We need the cap that closes the back of a servo motor and the end of the electronics box beside it. z runs forward from the motor's rear plane, in mm.

The cap meets the housing at z = 7.8, over an outline 57.2 wide in y and from x = 28.6 to −37.6. At x = −37.6 it meets a side cover, two lugs of which reach 3.2 in at y = ±23, down to z = 1.8, and are steered by the cap's floor. Circuit boards reach in to z = 2.4, so that side stays open. M2.5 x 8 socket screws enter the housing at (±13.4, ±24.2); the threads there are 6.2 deep.

Inside, a bearing carrier offers a round rim, 46.8 across, from z = 8.2 forward, to centre on. Its own screw heads at (±24.2, ±13.4) reach back to z = 2.8, and a turning encoder reaches z = 3. Behind each mounting hole at (±23.6, ±23.6), keep a path for 8.5 screw heads.

It carries no load beyond handling, in dry rooms. Volume is 10,000 a year.

This is a thin lid of awkward outline, wanted in thousands, so it is die-cast in A380, tumbled and painted. Nothing on it needs machining.

Walls and floor are 1.5. The floor's inside lies at z = 1.5, which leaves 0.3 to the side cover's lugs, 0.9 to the boards, 1.3 to the carrier's screw heads and 1.5 to the encoder. The outline has hollow corners, so the mounting screws' heads pass.

Four bosses carry cored screw holes. Each holds 3.2 under the screw head, so a screw 8 long reaches 4.8 into the thread, and the head sinks into a counterbore 5.1 across.

The holes leave 0.2 all round the screws, so the screws hold the cap within 0.2 of its place. Four lugs on the diagonals guide it there before the screws go in: they reach 2 past the joint into the carrier's rim, with 0.2 to 0.3 of play. That is a little more than the holes have, so the lugs don't centre the cap any closer. They stand between the carrier's screws and the cap's own.

Outer walls lean by 1.5° and inner ones by 2.5°, so the casting leaves the die.

The part in CadQuery (millimetres):

```python
"""Rear cap."""

import math
import cadquery as cq

FRAME = 57.2  # NEMA 23 flange
HALF = FRAME / 2
MOUNT_SQUARE = 47.15
CAP_H = 7.8
BOX_X = -37.6
BAND = 18  # half the flat band between two corner hollows
HOLLOW_DRAFT = 0.3  # by which a hollow's wall leans in
HOLLOW_FLANK = 21.6
CHANNEL_FLANK, CHANNEL_FLOOR = 21, 18.6  # the two hollows beside the box
CAP_CREASE_R = 3.5
POST_R = 1.8
CAP_R = 1.5
WALL = 1.5  # cap and cover
DRAFT_OUT, DRAFT_IN = 1.5, 2.5  # degrees
CLEAR_D = 2.9
COUNTERBORE_D = 5.1
GRIP = 3.2  # under the heads in cap and cover
SCREW_FAR, SCREW_NEAR = 24.2, 13.4  # the eight holes in the housing's rear face
CARRIER_SCREWS = [(i * SCREW_FAR, j * SCREW_NEAR) for i in (-1, 1) for j in (-1, 1)]
CAP_SCREWS = [(y, x) for x, y in CARRIER_SCREWS]
LEAD_IN = 0.4  # chamfers at fits
CARRIER_RIM_R = 23.4


def lean(depth, degrees):
    return depth * math.tan(math.radians(degrees))


def rearward(z):
    """The plane at z that looks toward the rear cap."""
    return cq.Plane(origin=(0, 0, z), xDir=(1, 0, 0), normal=(0, 0, -1))


def rounded(corners):
    """A polygon through corners (x, y) or (x, y, radius)."""
    points = [cq.Vector(x, y, 0) for x, y, *_ in corners]
    face = cq.Face.makeFromWires(cq.Wire.makePolygon(points, close=True))
    for point, (_, _, *radius) in zip(points, corners):
        if radius:
            vertex = min(face.Vertices(), key=lambda v: (v.Center() - point).Length)
            face = face.fillet2D(radius[0], [vertex])
    return face.outerWire()


def both_sides_of_x(corners):
    return corners + [(x, -y, *radius) for x, y, *radius in reversed(corners)]


def drafted(outline, height, degrees):
    """A body from the joint face at CAP_H down, its walls leaning in."""
    narrow = outline.offset2D(-lean(height, degrees), "intersection")[0]
    solid = cq.Solid.makeLoft([
        outline.translate(cq.Vector(0, 0, CAP_H)),
        narrow.translate(cq.Vector(0, 0, CAP_H - height)),
    ])
    return cq.Workplane(obj=solid)


def turned(corners):
    """A body of revolution about z through corners (r, z)."""
    return cq.Workplane("XZ").polyline(corners).close().revolve(360, (0, 0, 0), (0, 1, 0))


def cored_counterbore(height):
    """A cast screw hole from a joint face at z = 0, with a counterbore from GRIP up."""
    return turned([(0, 0), (CLEAR_D / 2 + lean(GRIP, DRAFT_IN), 0), (CLEAR_D / 2, GRIP), (COUNTERBORE_D / 2, GRIP),
                   (COUNTERBORE_D / 2 + lean(height - GRIP, DRAFT_OUT), height), (0, height)])


def body_outline(box_end, crease_r):
    """The section that housing and rear cap share: a square with hollowed corners, running on into the box."""
    flank, far = BAND + HOLLOW_DRAFT, MOUNT_SQUARE - BAND
    return rounded(both_sides_of_x([
        (HALF, BAND, POST_R), (HOLLOW_FLANK, flank, 4), (flank, HOLLOW_FLANK, 4), (BAND, HALF, POST_R),
        (-BAND, HALF, POST_R), (-flank, CHANNEL_FLANK, 2.5), (-MOUNT_SQUARE / 2, CHANNEL_FLOOR, crease_r),
        (HOLLOW_DRAFT - far, CHANNEL_FLANK, 2.5), (-far, HALF, POST_R), (box_end, HALF)]))


def cap_room():
    """The inside of the rear cap, between four screw bosses and open toward the box."""
    side, band, boss = HALF - WALL, BAND - WALL, COUNTERBORE_D / 2 + 1.3
    far, flank, floor = MOUNT_SQUARE - BAND + WALL, CHANNEL_FLANK - 1, CHANNEL_FLOOR - WALL
    near, foot = SCREW_NEAR - boss, SCREW_FAR - boss
    outline = rounded(both_sides_of_x([
        (side, band + 0.1, 1.2), (HOLLOW_FLANK - 0.6, band + 0.3, 4), (band + 1, foot, 2), (near, foot, 3), (near, side, 1.2),
        (-near, side, 1.2), (-near, foot, 3), (-band, foot, 2), (-MOUNT_SQUARE / 2, floor, 4),
        (HOLLOW_DRAFT - far, flank, 3), (-far, side, 1.2), (BOX_X - 7, side, 1.2)]))
    return drafted(outline, CAP_H - WALL, DRAFT_IN).faces("<Z").edges().fillet(0.8)


def cap_spigot():
    """One of the four lugs that guide the cap into the carrier's rim"""
    outer, top = CARRIER_RIM_R - 0.25, CAP_H + 2
    ring = turned([(outer - 1.7, 1), (outer + lean(CAP_H - 1, DRAFT_OUT), 1), (outer - 0.04, top - LEAD_IN),
                   (outer - LEAD_IN, top), (outer - 1.3, top)])
    width = cq.Workplane("YZ").polyline([(2.9, 1), (2.5, top), (-2.5, top), (-2.9, 1)]).close().extrude(HALF)
    return ring.intersect(width)


end = BOX_X - 5
cap = (
    drafted(body_outline(end, CAP_CREASE_R), CAP_H, DRAFT_OUT)
    .faces("<Z").edges().filter(lambda edge: edge.Center().x > end + 1).fillet(CAP_R)
    .cut(cap_room())
)
box_side = (
    cq.Workplane("XZ")
    .polyline([(BOX_X, CAP_H), (BOX_X + lean(CAP_H, 1), 0), (end - 1, 0), (end - 1, CAP_H)]).close()
    .extrude(FRAME, both=True)
)
cap = cap.cut(box_side)

screw_holes = cq.Workplane(rearward(CAP_H)).pushPoints(CAP_SCREWS).eachpoint(cored_counterbore(CAP_H), True)
cap = cap.cut(screw_holes)

spigot = cap_spigot()
for angle in (45, 135, 225, 315):
    cap = cap.union(spigot.rotate((0, 0, 0), (0, 0, 1), angle))

result = cap
```
